Needed: an enclosure for the motor controller of a spraying drone, fitted between a tube clamp and the motor above it. Heights are from the arm tube's axis, x and y from the motor's axis.

- Below: a flat pad at 19.5 mm, spanning x ±40 and y ±22. Leads rise through a 10 × 18 mm opening at x = 30.5, in a silicone grommet that shuts it.
- Above: a lid whose stops, 7.3 mm across at their tips, land at 37.5 mm round the screws, with a 1 mm gasket round the edge. Two M3 screws hold it at (-66, ±16.5).
- Four M4 screws at (±20, ±18) run from clamp to motor and clamp everything between, at up to 3 kN each.
- Circuit board: x from -62.4 to 36, y ±19, underside at 27 mm, on M2.5 screws at (-36, ±15.6) and (31, ±15.6). It is cut away 12 mm across round the M4 screws and 9.2 mm across round the lid's screws, to clear their bosses.
- About 20 W of heat, from two rows of transistors, each 8.4 × 25 mm, at x = -43.6 and -28.4. A 1.2 mm gap pad of 6 W/mK is available.
- Rotor downwash, spray, hosing. 12,000 a year.

The box must shed heat, carry screw load and keep spray out, so it is metal. At 12,000 a year a die casting in A380 forms the bosses and walls in one shot. The rim and the tops of the bosses are faced, and the holes drilled and tapped, in one set-up. Then it is painted outside, also beneath the end that overhangs the clamp, where spray reaches it. The underside from x = -40 on, which lies on the clamp, the inside, the faced tops and the threads are masked: paint under the screws' load creeps and lets them slacken, and on the bridges it holds back heat.

It is 112 × 46 × 18 mm, with a 2 mm floor and a 2.2 mm wall at the rim. Two raised bridges stand under the transistors and stop 1 mm below the board, which squeezes the pad slightly. Their tops, narrowed by draft, measure 386 mm² together, so the pad's drop is 20 × 0.001 / (6 × 0.000386) = 8.6 K. The bridges are cored from below to avoid thick metal.

Each motor screw passes through a sleeve 10.4 mm across at the top. Around the 4.5 mm hole that leaves 69 mm², so 3 kN gives 43 MPa in the sleeve, and the lid need not bear on the rim. The top face is loaded most, as the lid's stop covers only 26 mm² of it: 3000 / 26 = 115 MPa, against a yield of about 160 MPa for A380. Slanted grooves, 0.4 mm deep, add about 600 mm² of cooling surface to the sides; each grooved side needs a slide in the die.

CAD program (CadQuery, mm):

```python
"""Controller box."""

from math import copysign, radians, tan
import cadquery as cq

CLAMP_TOP = 19.5
MOTOR_SCREWS = [(x, y) for x in (-20, 20) for y in (-18, 18)]
WINDOW_X, WINDOW_L, WINDOW_W = 30.5, 10, 18
BOX_X, BOX_HALF, BOX_CORNER, BOX_FLOOR, BOX_TOP, BOX_WALL = (-72, 40), 23, 4, 21.5, 37.5, 2.2
BOX_STEP, BOX_STEP_H = 0.7, 3
FLUTES, FLUTE_PITCH, FLUTE_ANGLE, FLUTE_L, FLUTE_W, FLUTE_DEEP = 21, 4.2, 40, 18, 1.2, 0.4  # slanted cooling grooves in the box's sides
LID_SCREWS = [(-66, -16.5), (-66, 16.5)]
SLEEVE_BOSS_D, LID_STOP_D = 10.4, 7.4  # round each motor screw the lid stops on the box, and the gasket rings the stop
ESC_Z = 27
ESC_SCREWS = [(x, y) for x in (-36, 31) for y in (-15.6, 15.6)]
FET_X = (-43.6, -28.4)
BRIDGE_W = 8.4
BRIDGE_L = 25


def lean(height, degrees):
    return height * tan(radians(degrees))


def level(z):
    return cq.Workplane("XY", origin=(0, 0, z))


def oblong(x0, x1, y0, y1, z, corner=0, less=0):
    """A rectangle with round corners, drawn in by `less` all round."""
    sketch = cq.Sketch().rect(x1 - x0 - 2 * less, y1 - y0 - 2 * less)
    if corner:
        sketch = sketch.vertices().fillet(corner - less)
    return sketch.moved(cq.Location(cq.Vector((x0 + x1) / 2, (y0 + y1) / 2, z)))


def loft(*sketches):
    return cq.Workplane("XY").placeSketch(*sketches).loft(ruled=True)


def pad(x0, x1, y0, y1, z0, z1, corner=0, draft=1):
    """A block that narrows from z0 to z1."""
    return loft(oblong(x0, x1, y0, y1, z0, corner), oblong(x0, x1, y0, y1, z1, corner, lean(abs(z1 - z0), draft)))


def bosses(places, d, z0, z1, draft):
    """Rounds that stand on z0 and narrow to d across at z1."""
    cone = cq.Solid.makeCone(d / 2 + lean(z1 - z0, draft), d / 2, z1 - z0)
    return level(z0).pushPoints(places).eachpoint(lambda loc: cone.moved(loc), True)


def box_plan(z, less):
    return oblong(*BOX_X, -BOX_HALF, BOX_HALF, z, BOX_CORNER, less)


step = CLAMP_TOP + BOX_STEP_H

outside = loft(
    box_plan(CLAMP_TOP, lean(BOX_TOP - CLAMP_TOP, 1.5) + BOX_STEP),
    box_plan(step, lean(BOX_TOP - step, 1.5) + BOX_STEP),
).union(loft(box_plan(step, lean(BOX_TOP - step, 1.5)), box_plan(BOX_TOP, 0)))

flutes = (
    cq.Workplane("XZ", origin=(sum(BOX_X) / 2, 0, (step + BOX_TOP) / 2))
    .rarray(FLUTE_PITCH, 1, FLUTES, 1)
    .slot2D(FLUTE_L, FLUTE_W, FLUTE_ANGLE)
    .extrude(BOX_HALF + 1, both=True)
    .cut(loft(box_plan(step, lean(BOX_TOP - step, 1.5) + FLUTE_DEEP), box_plan(BOX_TOP, FLUTE_DEEP)))
)

room = loft(
    box_plan(BOX_FLOOR, BOX_WALL + 1.4),
    box_plan(BOX_FLOOR + 0.8, BOX_WALL + lean(BOX_TOP - BOX_FLOOR - 0.8, 2.2)),
    box_plan(BOX_TOP, BOX_WALL),
)
for places, d, z in ((MOTOR_SCREWS, SLEEVE_BOSS_D, BOX_TOP), (LID_SCREWS, LID_STOP_D + 0.2, BOX_TOP), (ESC_SCREWS, 6, ESC_Z)):
    room = room.cut(bosses(places, d, BOX_FLOOR, z, 2))
for x, y in ESC_SCREWS:
    room = room.cut(pad(x - 2.4, x + 2.4, *sorted((y, copysign(BOX_HALF, y))), BOX_FLOOR, ESC_Z - 1, draft=2))
for x, y in LID_SCREWS:
    room = room.cut(pad(x - 2.4, x + 2.4, *sorted((y, copysign(BOX_HALF, y))), BOX_FLOOR, BOX_TOP - 1, draft=2))
    room = room.cut(pad(BOX_X[0], x, *sorted((y - copysign(3, y), copysign(BOX_HALF, y))), BOX_FLOOR, BOX_TOP - 0.5, draft=2))
for x in FET_X:  # heat bridges under the transistors
    room = room.cut(pad(x - BRIDGE_W / 2, x + BRIDGE_W / 2, -BRIDGE_L / 2, BRIDGE_L / 2, BOX_FLOOR, ESC_Z - 1, 1.5, 3))

box = outside.cut(flutes).cut(room)
for x in FET_X:
    box = box.cut(pad(x - 2, x + 2, 2.2 - BRIDGE_L / 2, BRIDGE_L / 2 - 2.2, CLAMP_TOP, ESC_Z - 3, 1.5, 4))
box = box.cut(pad(WINDOW_X - WINDOW_L / 2, WINDOW_X + WINDOW_L / 2, -WINDOW_W / 2, WINDOW_W / 2, BOX_FLOOR + 0.1, CLAMP_TOP, 3.5, 4))

result = (
    box.copyWorkplane(level(BOX_TOP))
    .pushPoints(MOTOR_SCREWS)
    .hole(4.5)
    .pushPoints(LID_SCREWS)
    .cboreHole(2.5, 3, 8, 10)
    .copyWorkplane(level(ESC_Z))
    .pushPoints(ESC_SCREWS)
    .cboreHole(2.05, 2.5, 4.5, 5.5)
)
```
